This bracket carries a 25 kg servo motor on a robot and houses its front bearing and shaft seal. Heights are from the mounting face, forward positive.

- Robot: 200 mm bore, face 220 square with corners cut to 270, four M12 on 235 at 45°. It must also take M12 jacking screws.
- Bearing: a steel sleeve 86.1 outside and 17.5 long starts at −7.5. The bearing inside ends at −25.5, held by a plate with four M4 on 95 at 45°.
- Lip seal: 62 × 7, front at +2.5. Before it goes in, the 40 mm shaft's circlip is fitted from the front and passes through here spread open. A rotating plate, 71 across, starts at +3.5.
- Frame: bored 196, meeting you anywhere from −11 to −15. Four M6 bolts on 230, the first at −30°, pull it on.

Loads: 1,430 N radially at the bearing, 55 N m about the axis. Reducer grease in front, up to 100 °C. 3,000 a year.

The bracket joins a thick flange to a thin web. I pour it in A356 in a gravity die, because a solid 13 mm flange tends to be porous when pressure die-cast. Spigot, register and bores are then turned.

- The spigot is 200 mm and 4 high; a 195.99 mm register, also 4 high, centres the frame behind.
- The bore for the sleeve is 86 mm, so the sleeve is pressed in with 0.1 mm and stays tight when the casting is warm. The boss round it is 98 mm, a wall of 6.
- The boss ends at −25.3. The bearing stands 0.2 proud, so the plate clamps the bearing and not the casting.
- The web is 7 mm thick. Eight ribs behind it and four in front carry the bearing load out to the flange.
- The front boss stops at +2.5, 1 mm short of the rotating plate.
- Four M12 jacking threads sit in the corners, over the robot's face. Beside them less than 2 mm of metal remains, the weakest spot.

CAD program (build123d, mm):

```python
"""Front bracket."""

from functools import cache
from math import cos, dist, radians, sin, tan
from build123d import *

DRAFT = 2  # on all castings
SLOPE = tan(radians(DRAFT))
POURED_STOCK = 1.2
LEAD_IN = 0.5
SLIP = 0.01
PITCH = {3: 0.5, 4: 0.7, 5: 0.8, 6: 1.0, 12: 1.75}
FLANGE, FLANGE_D, FLANGE_T = 220, 270, 13
SPIGOT_D, SPIGOT_BORE, SPIGOT_H = 200, 190, 4
MOUNT_PCD, MOUNT_D = 235, 13.5
JACK_AT = (100, 78)
JACK_D = 12
DISH_Z, WEB_T = 1, 7
FACE_BOSS_D, FACE_RIB_W, FACE_RIB_Z, FACE_BLEND = 75, 10, 2.5, 0.8
SEAL_D = 62
SEAL_W = 7
SEAL_STOP_D, SEAL_STOP_T = 56, 1.5  # lets the spread circlip pass
FRONT_W = 18
SLEEVE_D = 86
FRONT_DEPTH, FRONT_RELIEF_D, FRONT_BOSS_D = 7.5, 72, 98
RETAINER_PCD = 95
RETAINER_NIP = 0.2
LUG_D = 12
INNER_RIBS, INNER_RIB_W = 8, 6
REGISTER_H, REGISTER_WALL = 4, 4.5
TIE_ANGLE = -30
TIE_R = 115
FRAME_BORE = 196


def polar(r, angle):
    return r * cos(radians(angle)), r * sin(radians(angle))


def circle_of(r, count, first=0):
    return [polar(r, first + 360 * k / count) for k in range(count)]


def chamfered(points):
    """An outline in which each corner (r, z, c) is broken by c."""
    out = []
    for k, p in enumerate(points):
        if len(p) == 2:
            out.append(p)
            continue
        for q in (points[k - 1], points[(k + 1) % len(points)]):
            share = p[2] / dist(p[:2], q[:2])
            out.append((p[0] + (q[0] - p[0]) * share, p[1] + (q[1] - p[1]) * share))
    return out


def half_section(points, plane=Plane.XZ):
    """The sketch that a round piece is revolved from."""
    with BuildSketch() as sketch:
        Polygon(*chamfered(points), align=None)
    return plane * sketch.sketch


def cast_section(points):
    """The sketch that a round casting is revolved from; each corner (r, z, radius) is rounded."""
    with BuildSketch() as sketch:
        Polygon(*[p[:2] for p in points], align=None)
        for r, z, radius in (p for p in points if len(p) == 3):
            fillet(sketch.vertices().sort_by_distance((r, z, 0))[0], radius)
    return Plane.XZ * sketch.sketch


def hole_sketch(places, d, z=0.0):
    with BuildSketch() as sketch:
        with Locations(*places):
            Circle(d / 2)
    return Plane.XY.offset(z) * sketch.sketch


def tapped_section(size, depth):
    """A blind tapped hole from z = 0 down: thread, then the tap drill with its flat end."""
    core = (size - PITCH[size]) / 2
    return [(0, 0), (size / 2, 0), (size / 2, -depth), (core, -depth), (core, -drilled(size, depth)), (0, -drilled(size, depth))]


def drilled(size, depth):
    return depth + 1.6 * PITCH[size]


@cache
def tapped(size, depth):
    with BuildPart() as hole:
        revolve(half_section(tapped_section(size, depth)), Axis.Z)
    return hole.part


def from_below(places, z):
    return [Location((x, y, z), (180, 0, 0)) for x, y in places]


MOUNT_HOLES = circle_of(MOUNT_PCD / 2, 4, 45)
JACK_HOLES = [(JACK_AT[0], JACK_AT[1]), (-JACK_AT[1], JACK_AT[0]), (-JACK_AT[0], -JACK_AT[1]), (JACK_AT[1], -JACK_AT[0])]
TIE_HOLES = circle_of(TIE_R, 4, TIE_ANGLE)
RETAINER_HOLES = circle_of(RETAINER_PCD / 2, 4, 45)
TAP_DEPTH = {"tie": 9.6, "retainer": 10.2, "post": 6, "pad": 8, "box": 7.5, "spacer": 8.5, "yoke": 11.5}
SEAL_Z = FACE_RIB_Z - SEAL_W
FRONT_BOSS_Z = -FRONT_DEPTH - FRONT_W + RETAINER_NIP
FRONT_REGISTER_R = (FRAME_BORE - SLIP) / 2
FRONT_RIM_R = FRAME_BORE / 2 - REGISTER_WALL
FRONT_SEAL_BORE = [(SEAL_D / 2 + 2, SPIGOT_H), (SEAL_D / 2, FACE_RIB_Z - LEAD_IN), (SEAL_D / 2, SEAL_Z), (SEAL_STOP_D / 2, SEAL_Z)]
FRONT_BEARING_BORE = [(SLEEVE_D / 2, FRONT_BOSS_Z, LEAD_IN), (SLEEVE_D / 2, -FRONT_DEPTH), (FRONT_RELIEF_D / 2, -FRONT_DEPTH),
                      (FRONT_RELIEF_D / 2, SEAL_Z - SEAL_STOP_T), (SEAL_STOP_D / 2, SEAL_Z - SEAL_STOP_T)]
FRONT_SPIGOT = [(SPIGOT_D / 2, SPIGOT_H, LEAD_IN), (SPIGOT_D / 2, 0), (FLANGE_D / 2 + 2, 0)]
FRONT_REGISTER = [(FRONT_REGISTER_R, -FLANGE_T - REGISTER_H, LEAD_IN), (FRONT_REGISTER_R, -FLANGE_T), (FLANGE_D / 2 + 2, -FLANGE_T)]


def face_rib():
    """A flat rib of the front face along -y, with blended edges and feet."""
    half, sunk = FACE_RIB_W / 2, DISH_Z - 1
    side = [(half - 0.3, FACE_RIB_Z, FACE_BLEND), (half, DISH_Z, FACE_BLEND), (half + 1.5, DISH_Z), (half + 1.5, sunk)]
    section = cast_section([*side, *[(-x, *rest) for x, *rest in reversed(side)]])
    with BuildPart() as rib:
        extrude(Pos(0, 3 - FACE_BOSS_D / 2) * section, amount=(SPIGOT_BORE - FACE_BOSS_D) / 2 + 5, dir=(0, -1, 0))
    return rib.part


@cache
def front_casting():
    stock = POURED_STOCK
    under, boss_end, rim_end = DISH_Z - WEB_T, FRONT_BOSS_Z - stock, -FLANGE_T - REGISTER_H - stock
    neck, bore, rib = SEAL_STOP_D / 2 - stock, SLEEVE_D / 2 - stock, face_rib()
    with BuildPart() as casting:
        with BuildSketch(Plane.XY.offset(stock)):
            Rectangle(FLANGE, FLANGE)
            Circle(FLANGE_D / 2, mode=Mode.INTERSECT)
        extrude(amount=-FLANGE_T - 2 * stock, taper=DRAFT)
        extrude(hole_sketch([(0, 0)], FRAME_BORE - 3), amount=FLANGE, both=True, mode=Mode.SUBTRACT)
        revolve(cast_section([
            (neck, SEAL_Z + stock), (SEAL_D / 2 - stock - 7 * SLOPE, SEAL_Z + stock, 1.5), (SEAL_D / 2 - stock, FACE_RIB_Z),
            (FACE_BOSS_D / 2 - 0.3, FACE_RIB_Z, FACE_BLEND), (FACE_BOSS_D / 2, DISH_Z, FACE_BLEND),
            (SPIGOT_BORE / 2 - 0.3, DISH_Z, 1.5), (SPIGOT_BORE / 2, SPIGOT_H + stock),
            (SPIGOT_D / 2 + stock, SPIGOT_H + stock), (SPIGOT_D / 2 + stock + 0.2, stock, 2), (SPIGOT_D / 2 + 5, stock),
            (SPIGOT_D / 2 + 5, -FLANGE_T - stock), (FRONT_REGISTER_R + stock + 0.2, -FLANGE_T - stock, 2),
            (FRONT_REGISTER_R + stock, rim_end), (FRONT_RIM_R, rim_end), (FRONT_RIM_R - (under - rim_end) * SLOPE, under, 4),
            (FRONT_BOSS_D / 2 + (under - boss_end) * SLOPE, under, 4), (FRONT_BOSS_D / 2, boss_end), (bore, boss_end),
            (bore - FRONT_W * SLOPE, -FRONT_DEPTH - stock, 2), (neck + 0.3, -FRONT_DEPTH - stock)]), Axis.Z)
        with PolarLocations(0, 4, 45):
            add(rib)
        # ribs behind the web and lugs for the retainer's screws
        with BuildSketch(Plane.XY.offset(under)):
            with PolarLocations((FRONT_BOSS_D / 2 + FRONT_RIM_R) / 2, INNER_RIBS, 180 / INNER_RIBS):
                Rectangle(FRONT_RIM_R - FRONT_BOSS_D / 2 + 4, INNER_RIB_W)
        extrude(amount=-FLANGE_T - under, taper=DRAFT)
        extrude(hole_sketch(RETAINER_HOLES, LUG_D, under), amount=boss_end - under, taper=DRAFT)
    return casting.part


step = FRONT_BOSS_D / 2 + 15
turned = [*FRONT_SPIGOT, *FRONT_REGISTER[::-1], (step, -FLANGE_T - REGISTER_H), (step, FRONT_BOSS_Z), *FRONT_BEARING_BORE, *FRONT_SEAL_BORE[::-1]]
with BuildPart() as bracket:
    add(front_casting())
    revolve(half_section(turned), Axis.Z, mode=Mode.INTERSECT)
    extrude(hole_sketch(MOUNT_HOLES, MOUNT_D), amount=-FLANGE_T, mode=Mode.SUBTRACT)
    extrude(hole_sketch(JACK_HOLES, JACK_D), amount=-FLANGE_T, mode=Mode.SUBTRACT)
    with Locations(from_below(TIE_HOLES, -FLANGE_T)):
        add(tapped(6, TAP_DEPTH["tie"]), mode=Mode.SUBTRACT)
    with Locations(from_below(RETAINER_HOLES, FRONT_BOSS_Z)):
        add(tapped(4, TAP_DEPTH["retainer"]), mode=Mode.SUBTRACT)

result = bracket.part
```
